A 25 kg counterweight runs up and down inside the right column, 1,230 mm at up to 200 mm/s. It needs a guide at its top and one at its bottom, so that it can't swing. We build 20 machines a year and would like one piece for both places.

From the weight's vertical axis: its ends are 60 x 120 mm, with M6 threads 40 mm either way along the long side. On top, an eye bolt 36 mm wide stands in the middle. Two chromed rods of 12 mm run alongside, 50 mm off toward the outer cover and 80 apart. The cover is 93 mm off, but the back of its recessed pull, which the guides pass in line with the axis, only 75 mm. A steel upright is 75 mm off past one end of the long side. Nobody will grease it, and it should run quietly.

Dry, quiet running on chromed rods calls for acetal. The weight hangs on its ropes, so the guides only stop it from swinging, and a plain hole in a 10 mm plate is bearing enough.

The holes are 12.4 mm, which gives 0.4 mm of play and lets the rods be slightly out of parallel. The plate ends 16 mm past the rods' centres, so nearly 10 mm of material is left there and 27 mm of room to the cover, or 9 mm where the guides pass its pull.

Its width is the weight's own 120 mm, which keeps 15 mm from the upright. Two 6.6 mm holes take the M6 screws, with washers to spread their pressure on the plastic.

A 40 mm hole in the middle clears the eye bolt. The lower guide doesn't need it, but with it one piece serves both ends. At 40 a year it is milled from plate.

The part in build123d (millimetres):

```python
"""Weight guide."""

from functools import cache
from build123d import *

PLATE = 10
SHEAVE_D = 60
ROPE_U = 850
WEIGHT = (60, 120, 440)
WEIGHT_U = ROPE_U + SHEAVE_D
WEIGHT_ROD_D, WEIGHT_ROD_U, WEIGHT_ROD_PITCH, WEIGHT_PLAY, WEIGHT_RIM = 12, 960, 80, 0.4, 16
ROPE_EYE_ROOM = 40
X = Vector(1, 0, 0)
Z = Vector(0, 0, 1)
CUT = Mode.SUBTRACT
STANDING = (Align.CENTER, Align.CENTER, Align.MIN)
CLEAR = {3: 3.4, 4: 4.5, 5: 5.5, 6: 6.6, 8: 9, 10: 11, 16: 18}  # ISO 273 medium, save for M16, where it has 17.5


def at(point, way=Z, x=None):
    """A place whose z points along way; if that is level, its y points up."""
    return Location(Plane(point, x_dir=x or (Z.cross(way) if abs(way.Z) < 0.5 else X), z_dir=way))


def pair(pitch, about=0):
    return (about - pitch / 2, about + pitch / 2)


def pegs(points, way, d, length, mode=Mode.ADD):
    with Locations(*(at(p, way) for p in points)):
        Cylinder(d / 2, length, align=STANDING, mode=mode)


def holes(points, way, d, depth):
    pegs(points, way, d, depth, CUT)


def through(points, d, thick):
    """Holes through a plate that lies about z = 0."""
    holes([(p[0], p[1], thick / 2) for p in points], -Z, d, thick)


def plate(outline, thick, radius=0):
    """A plate about z = 0, from its corners."""
    with BuildSketch() as face:
        Polygon(*outline, align=None)
        if radius:
            fillet(face.vertices(), radius)
    extrude(face.sketch.moved(Pos(0, 0, -thick / 2)), thick, dir=Z)


def panel(xs, ys, thick, radius=0):
    plate([(xs[0], ys[0]), (xs[1], ys[0]), (xs[1], ys[1]), (xs[0], ys[1])], thick, radius)


@cache
def make_weight_guide():
    reach = WEIGHT_ROD_U - WEIGHT_U
    with BuildPart() as p:
        panel((-WEIGHT[0] / 2, reach + WEIGHT_RIM), pair(WEIGHT[1]), PLATE, 8)
        through([(0, 0)], ROPE_EYE_ROOM, PLATE)
        through([(0, y) for y in pair(WEIGHT_ROD_PITCH)], CLEAR[6], PLATE)
        through([(reach, y) for y in pair(WEIGHT_ROD_PITCH)], WEIGHT_ROD_D + WEIGHT_PLAY, PLATE)
    return p.part


result = make_weight_guide()
```
